- End contact of a toy's battery bay: takes current from one AAA cell to a soldered lead. Two a car, one at the plus end of the row and one at the minus end; both should be the same part.
- Datum: the contact's lower edge, on the cell's centre line; up is into the toy.
- It slides up into grooves 0.5 mm wide against the end wall, 9.6 mm apart at their floors. Lips in front of it stand 1.5 mm off the wall and leave 7.6 mm open. A spot of hot melt keeps it from sliding out again.
- Cell axis at 5.1 mm. Plus pip 3.7 mm across, 1.2 mm high; minus end flat, about 10 mm across.
- A plus end must touch; a reversed cell must not.
- At the minus end a coil spring, 4.3 mm inside, is soldered on and needs centring. It presses with up to 4.4 N.
- The bay's roof is at 10.6 mm, with a slot 3.4 mm wide for the lead's connection.
- 1 A in play, 1.8 A at worst.
- 400,000 a year.

This is a flat part in large numbers, so it comes off a progressive die in 0.3 mm mild steel strip. Nickel plating keeps the touching face clean and takes solder.

The plate is 9.3 mm wide, 0.15 mm short of the groove at each side, and 10.4 mm tall, just under the roof. Its corners are rounded so that it slides in.

One dimple on the cell's axis does both jobs. It rises 0.7 mm, so its top stands 1.0 mm off the wall, 0.5 mm behind the lips. A plus pip of 1.2 mm reaches it; the flat end of a reversed cell stops on the lips. At its foot the dimple is 3.4 mm across, so it sits inside the spring's 4.3 mm and centres it for soldering.

A tab 2.6 mm wide stands 5 mm above the plate and passes through the roof's slot. The lead goes into a 1.2 mm hole near its end and is soldered there, away from the cell.

The model, in CadQuery:

```python
"""Terminal contact, lying on its back: y is up in the toy, and z points from the end wall to the cell.

CELL_Z and CONTACT_Z are heights over the ground that the car stands on; the part's own y = 0 is its lower edge.
"""

import cadquery as cq

RUN = 0.15
CELL_Z = 12.8
CONTACT_HALF, CONTACT_Z, CONTACT_H, TAB_W, TAB_H, STRIP_T, DIMPLE_D, DIMPLE_H = 4.8, 7.7, 10.4, 2.6, 5, 0.3, 2, 0.7

half = CONTACT_HALF - RUN

ear = (
    cq.Workplane("XY")
    .box(TAB_W, TAB_H, STRIP_T, centered=(True, False, False))
    .edges("|Z and >Y")
    .fillet(0.8)
    .translate((0, CONTACT_H, 0))
)

strip = (
    cq.Workplane("XY")
    .box(2 * half, CONTACT_H, STRIP_T, centered=(True, False, False))
    .edges("|Z and >Y")
    .fillet(0.6)
    .edges("|Z and <Y")
    .fillet(0.3)
    .union(ear)
    .edges("|Z")
    .edges(cq.selectors.BoxSelector((-TAB_W, CONTACT_H - 0.1, -1), (TAB_W, CONTACT_H + 0.1, 1)))
    .fillet(0.3)
)

# Each dimple either meets a plus pip or centres a spring.
dimple = cq.Workplane(
    obj=cq.Solid.makeCone(DIMPLE_D / 2 + DIMPLE_H, DIMPLE_D / 2, DIMPLE_H)
).translate((0, CELL_Z - CONTACT_Z, 0))
strip = strip.union(dimple.translate((0, 0, STRIP_T))).cut(dimple)

tab_hole = (
    cq.Workplane("XY")
    .center(0, CONTACT_H + TAB_H - 1.5)
    .circle(1.2 / 2)
    .extrude(STRIP_T)
)

result = strip.cut(tab_hole)
```
